A tool pot of glass-filled nylon swings down through 90° and must stop upright, centred sideways, so that a gripper can take its tool. This part receives it.

- Pot: a Ø96 sleeve. When upright, its axis is 60 mm behind the face on which this part is mounted. It arrives from behind, moving forward.
- Height: the pot turns about a level pivot. Its full Ø96 begins 82 mm below the pivot and continues upward.
- Centring: within 0.1 mm sideways.
- Push: an air cylinder drives the pot home with up to 3,519 N x 0.05 m = 176 N·m about the pivot.
- Mounting: a steel plate with two M6 screws from the front, in Ø6.6 holes, 42 mm each side of the pot's centre line and 80 mm below the pivot.
- Room: a window 110 mm wide that ends 97 mm below the pivot.
- It runs dry, among coolant mist, and must not mark the pot.

Quantity: 300 a year.

The seat is a block with a hollow that matches the pot. Its radius is 48.05 mm against the pot's 48, so the pot is centred within 0.05 mm in the block. The block itself can shift by 0.3 mm each way on its screws, so it is set by dial gauge to within 0.03 mm of the true centre before they are tightened. The hollow is less than a half circle, 90 mm wide at its rounded mouth, and the pot can enter straight from behind.

Cast PA6 would suit a dry stop: it is softer than the glass-filled pot and needs no grease. The pressure allows it. The block is 30 mm high and meets the full Ø96 over its upper 17 mm, about 73 mm below the pivot. There the push is 176/0.073 = 2.4 kN, or roughly 2,400/(86 x 17) = 1.6 MPa.

The mist does not allow it. Cast PA6 takes up some 2.5% of water and grows by about 0.6%, which adds 0.29 mm to the hollow's radius; the pot's, held by its glass, grows by only about 0.1 mm. That leaves 0.05 + 0.29 - 0.1 = 0.24 mm of play each way, where 0.1 is allowed. The block is therefore made of acetal (POM): it too is softer than the pot, runs dry and bears 1.6 MPa easily. It grows by only about 0.1%, or 0.05 mm at the hollow's radius, so the play falls from 0.05 mm to about 0.05 + 0.05 - 0.1 = 0. A pot that outgrows the hollow slightly still enters, and rests centred between the horns.

The block is 104 mm wide, which leaves 3 mm each side in the window, and 40 mm deep. Only 12 mm of plastic stands behind the pot's middle, but the screws sit under the thick horns, where 16 mm of M6 thread fits without breaking into the hollow.

It is milled from plate; 300 a year would not repay a mould.

The model, in build123d:

```python
"""Pot seat, of acetal (POM), which hardly swells in coolant mist. x is from the pot's centre line, y from the mounting face toward the back, and z from the axis of the disc that carries the pots, 435 mm above the pivot."""

from functools import cache
from build123d import *

UP = (0, 0, 1)
RIGHT = (1, 0, 0)
BACK = (0, 1, 0)
ORIGIN, CUT = (0, 0, 0), Mode.SUBTRACT
PITCH = {3: 0.5, 4: 0.7, 5: 0.8, 6: 1, 8: 1.25, 10: 1.5, 12: 1.75, 16: 2, 20: 2.5}
SEAT_Z = -515
SEAT_SCREWS, SEAT_SIZE = [(-42, SEAT_Z), (42, SEAT_Z)], (104, 40, 30)
POT_CIRCLE_R = 500
PIVOT_R = 435
PIVOT_Y = 125
POT_D = 96
POT_OFFSET = POT_CIRCLE_R - PIVOT_R
POT_SEAT_TAP = (6, 16)


def facing(at, way):
    """A place whose z axis points this way."""
    return Plane(at, x_dir=RIGHT if abs(way[0]) < 1e-6 else BACK if abs(way[1]) < 1e-6 else UP, z_dir=way).location


def facings(points, way):
    """Places at these points; way is one for all, or a list with one for each."""
    return Locations(*map(facing, points, way if isinstance(way, list) else [way] * len(points)))


def on_y(y, points, centre=(0, 0)):
    return [(centre[0] + x, y, centre[1] + z) for x, z in points]


def panel(u, v, radius=0, mode=Mode.ADD):
    with Locations((sum(u) / 2, sum(v) / 2)):
        if radius:
            RectangleRounded(u[1] - u[0], v[1] - v[0], radius, mode=mode)
        else:
            Rectangle(u[1] - u[0], v[1] - v[0], mode=mode)


def outline(*points, mode=Mode.ADD):
    turning = sum(a[0] * b[1] - b[0] * a[1] for a, b in zip(points, points[1:] + points[:1]))
    Polygon(*(points if turning > 0 else points[::-1]), align=None, mode=mode)


def turned(profile, points=(ORIGIN,), way=UP, mode=Mode.ADD):
    """Revolves (radius, height) corners, with an edge radius as third number, about an axis at each point."""
    with BuildPart(mode=Mode.PRIVATE) as round_body:
        with BuildSketch(Plane.XZ) as section:
            outline(*[p[:2] for p in profile])
            for r, z, radius in (p for p in profile if len(p) == 3):
                fillet(section.vertices().sort_by_distance((r, z, 0))[0], radius)
        revolve(axis=Axis.Z)
    with facings(points, way):
        add(round_body.part, mode=mode)


def steps(start, *lengths, bore=0, lead=0, edge=0):
    """The profile of a stepped round: (diameter, end) after (diameter, end), with a lead-in at both ends and a chamfer on each shoulder's edge."""
    profile = []
    for d, end in lengths:
        profile += [(d / 2, profile[-1][1] if profile else start), (d / 2, end)]
    (r0, z0), (r1, z1) = profile[0], profile[-1]
    for k in range(len(profile) - 3, 0, -2):
        (before, z), (after, _) = profile[k:k + 2]
        if edge and after - before >= 2 * edge:
            profile[k + 1:k + 2] = [(after - edge, z), (after, z + edge)]
        elif edge and before - after >= 2 * edge:
            profile[k:k + 1] = [(before, z - edge), (before - edge, z)]
    if lead:
        profile = [(r0 - lead, z0), (r0, z0 + lead), *profile[1:-1], (r1, z1 - lead), (r1 - lead, z1)]
    return [(bore / 2, z0), *profile, (bore / 2, z1)]


def tapped(points, way, d, depth, pitch=None):
    pitch = pitch or PITCH[d]
    turned(steps(0, (d, depth), (round(d - pitch, 1), depth + 2.5 * pitch)), points, way, CUT)


@cache
def make_pot_seat():
    width, depth, height = SEAT_SIZE
    with BuildPart() as seat:
        with BuildSketch(Plane.XY.offset(SEAT_Z)) as plan:
            panel((-width / 2, width / 2), (0, depth))
            with Locations((0, PIVOT_Y - POT_OFFSET)):
                Circle(POT_D / 2 + 0.05, mode=CUT)
            fillet(plan.vertices(), 2)
        extrude(amount=height / 2, both=True)
        tapped(on_y(0, SEAT_SCREWS), BACK, *POT_SEAT_TAP)
    return seat.part


result = make_pot_seat()
```
